On a relay's rocking armature, two live contact blades must be held and kept apart from the iron. Measure from the hinge edge, up and to the rear.

- Blades: 0.3 mm thick and 5.2 mm wide with a 4.4 mm waist; undersides 3.6 mm up, centres 9 mm either side. Free from 8.8 mm rearward. Each carries 250 V and up to 0.38 N at 24 mm.
- Carrier below: top 2.8 mm up, corner stops 25.8 mm apart, ribs from 8.9 mm.
- Two steel rivets, 2 mm with 3.6 mm heads seated 5.2 mm up, stand 4.5 mm either side at 4.8 mm. They touch the armature, so keep 3 mm from blade to rivet along any surface or joint.
- A test plunger pushes rearward with up to 7.3 N, 7.6 mm up and 4.5 mm to one side.
- Cover: 10.6 mm up.
- V-0; -40 to +70 C; 500,000 a year.

If the clamp were two halves joined at the blades, that joint would lead to a rivet hole after only 1.25 mm. I therefore mould the clamp round both blades in one shot. The shortest way is then out of the plastic and along the joint with the carrier, about 4.2 mm.

PBT-GF30 V0 is stiff and insulates well. The body is 25.6 x 8.6 x 2.9 mm, just inside the carrier's stops, and its rear edge sets the blades' free length at 24 - 8.8 = 15.2 mm. Plastic fills the blades' waists, so they cannot pull out.

A post 3.2 mm wide and 1.5 mm thick takes the test plunger. It is part of the clamp, so a push rocks the armature without pressing on the blades. At its root the stress is 7.3 x 1.9 / 1.2 = 12 MPa, low for this material, and a 0.3 mm fillet eases the corner.

The model, in build123d:

```python
"""Blade clamp. Moulded round both blades, so that no joint leads from them to the rivets: the way round it is over 4 long."""

from build123d import *

DRAFT = 0.5
SIDES = (1, -1)
ARMATURE_T = 2
BLADE_T = 0.3
APRON_T, BLADE_Z, GRIP, CLAMP_Z = 0.8, 3.6, 5.2, 5.7
APRON_Z = ARMATURE_T + APRON_T
BLADE_X = 9
BLADE_W = 5.2
CONTACT_ARM = 24
CLAMP_W, CLAMP_L, CLAMP_Y = 25.6, 8.6, 4.5
RIVET_X, RIVET_Y, RIVET_HOLE, RIVET_SEAT = 4.5, 4.8, 2.1, 3.8
RIVETS = [(s * RIVET_X, RIVET_Y) for s in SIDES]
TAG_Y, TAG_W, TAG_HOLE = -3.7, 3.6, 1.3  # solder tag of a blade
WAIST_W = 4.4  # keys a blade in the clamp
SHANK_D = 2
BUTTON_AT = (4.5, 13.6)
POST_Y, POST_W, POST_T, POST_Z = 0.7, 3.2, 1.5, 8.9


def symmetric(half):
    """Points on the +x side, followed by their mirror images."""
    return half + [(-x, *rest) for x, *rest in reversed(half)]


BLADE = symmetric([(TAG_W / 2, TAG_Y - 1.25, 0.5), (TAG_W / 2, -2.4, 0.5), (BLADE_W / 2, -0.4, 0.5), (BLADE_W / 2, 2.8, 0.5),
                   (WAIST_W / 2, 3.4, 0.5), (WAIST_W / 2, 6.2, 0.5), (BLADE_W / 2, 6.8, 0.5), (BLADE_W / 2, CONTACT_ARM + 2.6, 1.5)])
BLADE_HOLES = [(0, CONTACT_ARM, SHANK_D), (0, TAG_Y, TAG_HOLE)]


def outline(corners, plane=Plane.XY):
    """A face from corners (x, y) or (x, y, radius)."""
    with BuildSketch() as face:
        Polygon(*[c[:2] for c in corners], align=None)
        for x, y, radius in [c for c in corners if len(c) == 3]:
            fillet(face.vertices().sort_by_distance((x, y, 0))[0], radius)
    return plane * face.sketch


def blanked(corners, thickness, holes=()):
    """A flat stamping with holes (x, y, diameter)."""
    with BuildPart() as piece:
        with BuildSketch():
            add(outline(corners))
            for x, y, d in holes:
                with Locations((x, y)):
                    Circle(d / 2, mode=Mode.SUBTRACT)
        extrude(amount=thickness)
    return piece.part


def make_blade():
    return blanked(BLADE, BLADE_T, BLADE_HOLES)


def blades():
    return [Pos(s * BLADE_X, 0, BLADE_Z) * make_blade() for s in SIDES]


with BuildPart() as clamp:
    with BuildSketch(Plane.XY.offset(APRON_Z)), Locations((0, CLAMP_Y)):
        RectangleRounded(CLAMP_W, CLAMP_L, 0.5)
    extrude(amount=CLAMP_Z - APRON_Z)
    with BuildSketch(Plane.XY.offset(CLAMP_Z)), Locations((BUTTON_AT[0], POST_Y + POST_T / 2)):  # post for the test button
        Rectangle(POST_W, POST_T)
    extrude(amount=POST_Z - CLAMP_Z, taper=DRAFT)
    fillet(clamp.edges(Select.LAST).group_by(Axis.Z)[0], 0.3)
    with Locations((0, 0, CLAMP_Z)), Locations(RIVETS):
        CounterBoreHole(RIVET_HOLE / 2, RIVET_SEAT / 2, CLAMP_Z - GRIP)
    add(blades(), mode=Mode.SUBTRACT)

result = clamp.part
```
